A toy quadcopter of 113 g stands and lands on two of these, one on each side, at up to 1 m/s on a hard floor, and 200,000 are needed a year. From the middle of its flat belly, each side offers two 1.9 mm holes, 3 mm deep, at 24.6 mm out and 26 mm fore and aft, and two 1.1 mm pilot holes, 4 mm deep, at 28.6 mm out and 31.4 mm fore and aft, for 1.4 x 5 mm tapping screws with 2.7 mm heads. A camera hangs 18.6 mm below the belly and 12.5 mm to each side of the middle; it must stay off the floor, and it swings out sideways on a hinge 20.8 mm from the middle and 1.9 mm below the belly when the quadcopter is lifted to change the battery, through 104 degrees, until it lies on the skid.

The camera needs air below it and an open way out to the side. The skid is therefore a loop: two legs, 76 mm apart, joined by a runner at the floor. It stands 31 mm tall, which leaves 12.4 mm under the camera.

PP is tough and gives under a landing of 1/2 x 0.113 kg x (1 m/s)² = 0.057 J; how far the legs flex is to be tested. The legs lean out by 8.5 degrees and are 6.8 mm deep sideways and 3.6 mm fore and aft at the top, so they are stiffest against splaying. The 4.4 mm round runner bows out to 53.5 mm from the middle, for a wider stance.

Each leg ends in a 2.4 mm thick pad with a peg and a screw. The peg locates the pad and keeps it from turning round the screw. The skid is injection moulded, parted along the middle of legs and runner.

The part in build123d (millimetres):

```python
"""Skid, in its place on the +x side. The origin is on the floor, 31 mm below the middle of the belly; z points up and y runs fore and aft."""

import math
from build123d import *

BELLY = 31
DRAFT = 0.8
LEG_Y, LEG_TOP_X, LEG_LEAN, LEG_BEND_R, RUNNER_D = 38, 34.3, 8.5, 5.5, 4.4
LEG_TOP_SECTION, LEG_FOOT_SECTION = (3.6, 6.8), (4, 5.4)
RUNNER_BOW, RUNNER_WAIST = (51.3, 24), 46
SKID_PEG, SKID_SCREW, SKID_PAD_W, SKID_PAD_T = (24.6, 26), (28.6, 31.4), 5.4, 2.4
CLEAR_D = 1.6
HEAD_ROOM_D = 3
SCREW_SEAT = 1
PEG_D = 1.7


def post(x, y, d, tip, root, draft=DRAFT):
    """A boss, peg or cored hole: d across at its tip, and wider toward its root."""
    wide = d / 2 + abs(root - tip) * math.tan(math.radians(draft))
    plane = Plane((x, y, tip), z_dir=(0, 0, root - tip))
    return Solid.make_cone(d / 2, wide, abs(root - tip), plane) if draft else Solid.make_cylinder(d / 2, abs(root - tip), plane)


def drafted(face, root, tip, draft=DRAFT):
    """The face at height root, drawn to height tip and narrowing on the way."""
    solid = Solid.extrude_taper(face, (0, 0, abs(tip - root)), draft) if draft else Solid.extrude(face, (0, 0, abs(tip - root)))
    return Pos(0, 0, root) * (solid if tip > root else solid.mirror(Plane.XY))


def oval(centre, heading, side, width, depth):
    """A rod's section: width lies along side."""
    return Wire([Edge.make_ellipse(width / 2, depth / 2, Plane(centre, x_dir=side, z_dir=heading))])


def leg_line():
    """Top of a leg, and the start, middle and end of its bend into the runner."""
    lean, z = math.radians(LEG_LEAN), RUNNER_D / 2
    knee_z = z + LEG_BEND_R * (1 - math.sin(lean))
    knee = Vector(LEG_TOP_X + (BELLY - knee_z) * math.tan(lean), LEG_Y, knee_z)
    centre = knee + Vector(math.cos(lean), 0, math.sin(lean)) * LEG_BEND_R
    middle = centre - Vector(math.cos(lean / 2 + math.pi / 4), 0, math.sin(lean / 2 + math.pi / 4)) * LEG_BEND_R
    return Vector(LEG_TOP_X, LEG_Y, BELLY), knee, middle, Vector(centre.X, LEG_Y, z)


top, knee, middle, foot = leg_line()
down, side = (knee - top).normalized(), Vector(0, 1, 0)
bend = Edge.make_three_point_arc(knee, middle, foot)
bow, waist, back = Vector(*RUNNER_BOW, foot.Z), Vector(RUNNER_WAIST, 0, foot.Z), Vector(0, RUNNER_BOW[1] / 3, 0)
toe = Edge.make_bezier(foot, foot + Vector(4.5, 0, 0), bow + back, bow)
wave = Edge.make_bezier(bow, bow - back, waist + back, waist)
runner = [(toe, k / 6) for k in range(6)] + [(wave, k / 8) for k in range(9)]
mix = lambda a, b, t: [p + (q - p) * t for p, q in zip(a, b)]
round_bar = (RUNNER_D, RUNNER_D)
rows = [(top + (knee - top) * t, down, side, mix(LEG_TOP_SECTION, LEG_FOOT_SECTION, t)) for t in (k / 8 for k in range(-1, 8))]
rows += [(bend @ t, bend % t, side, mix(LEG_FOOT_SECTION, round_bar, t)) for t in (0, 1 / 3, 2 / 3)]
rows += [(line @ t, line % t, Vector(0, 0, 1).cross(line % t), round_bar) for line, t in runner]
flip = lambda v: Vector(v.X, -v.Y, v.Z)
rows += [(flip(at), -flip(heading), flip(across), size) for at, heading, across, size in rows[-2::-1]]
with BuildSketch() as plan:  # the pad under the belly
    SlotCenterPoint(((SKID_PEG[0] + SKID_SCREW[0]) / 2, (SKID_PEG[1] + SKID_SCREW[1]) / 2), SKID_SCREW, SKID_PAD_W)
    SlotCenterPoint(((SKID_SCREW[0] + LEG_TOP_X - 1.2) / 2, (SKID_SCREW[1] + LEG_Y - 0.2) / 2), SKID_SCREW, SKID_PAD_W - 0.4)
    mirror(about=Plane.XZ)
with BuildPart() as skid:
    add(Solid.make_loft([oval(at, heading, heading.cross(across), *size[::-1]) for at, heading, across, size in rows]))
    add([drafted(pad, BELLY + 1, BELLY - SKID_PAD_T) for pad in plan.faces()])
    split(bisect_by=Plane.XY.offset(BELLY), keep=Keep.BOTTOM)
    add([post(SKID_PEG[0], s * SKID_PEG[1], PEG_D - 0.05, BELLY + 2.5, BELLY) for s in (1, -1)])
    add([post(SKID_SCREW[0], s * SKID_SCREW[1], CLEAR_D, BELLY, BELLY - SKID_PAD_T, 0) for s in (1, -1)], mode=Mode.SUBTRACT)
    add([post(SKID_SCREW[0], s * SKID_SCREW[1], HEAD_ROOM_D, BELLY - SCREW_SEAT, BELLY - SKID_PAD_T) for s in (1, -1)], mode=Mode.SUBTRACT)

result = skid.part
```
